- 480,000 a year: 24 in each servo motor.
- Job: insulates one coil side from the earthed steel slot that it lies in.
- Slot, with radii from the shaft axis: 110 mm long; 6.4 mm wide at radius 42.6, widening between flanks that lean 7.5° each; round bottom of 4.28 mm radius that reaches radius 55.5.
- A channel-shaped wedge shuts the mouth. Its legs run from radius 42.6 to 46.0 inside the liner, and no gap may open between the two.
- The coil leaves the slot straight for 3.2 mm past each end face, then bends.
- Supply 126 V between phases; proof test 1.5 kV to earth.
- The winding is drawn in by machine, then varnished and baked. A thermostat trips at 125 °C.

Polyester film 0.25 mm thick withstands many times the 1.5 kV test. It also stays stiff enough to stand in the slot while the coil is drawn past it, and it suits a winding cut off at 125 °C.

The blank is a plain rectangle of about 30 x 116 mm, cut from film and formed hot over a mandrel. The bottom bend follows the slot's round end through 195°, so the legs lie flat on the leaning flanks and take no copper room beyond the film itself.

Each leg has 7.9 mm of straight flank. It ends about 0.2 mm short of the slot's shoulder and laps the wedge's leg by about 3 mm, which closes the path from copper to tooth. At 116 mm the liner stands 3 mm out of each end of the core. That gives creepage distance over the steel edge and stops just before the coil starts to bend.

The model, in build123d:

```python
"""Slot liner. Polyester film, formed about the centre of the slot's round bottom.

That centre, 51.2 mm from the shaft axis, is the origin; x points away from the shaft, and z runs along the slot from the liner's end.
"""

import math
from build123d import *

CORE_L = 110
SLOTS = 24
TOOTH_W = 4.8
SLOT_BOTTOM = 55.5
SLOT_PITCH = 360 / SLOTS
SLOT_SIN, SLOT_COS = math.sin(math.radians(SLOT_PITCH / 2)), math.cos(math.radians(SLOT_PITCH / 2))
SLOT_CENTRE = (SLOT_BOTTOM + TOOTH_W / 2) / (1 + SLOT_SIN)  # of the slot's round bottom
SLOT_R = SLOT_BOTTOM - SLOT_CENTRE
LINER_T, LINER_OUT = 0.25, 3
LINER_L = CORE_L + 2 * LINER_OUT
LINER_LEG = 7.9  # straight flank


def polar(r, angle):
    return r * math.cos(math.radians(angle)), r * math.sin(math.radians(angle))


middle, turn = SLOT_R - LINER_T / 2, 90 + SLOT_PITCH / 2
x, y = polar(middle, turn)
tip = (x - LINER_LEG * SLOT_COS, y - LINER_LEG * SLOT_SIN)
with BuildPart() as liner:
    with BuildSketch():
        with BuildLine():
            Line(tip, (x, y))
            ThreePointArc((x, y), (middle, 0), (x, -y))
            Line((x, -y), (tip[0], -tip[1]))
        trace(line_width=LINER_T)
    extrude(amount=LINER_L)

result = liner.part
```
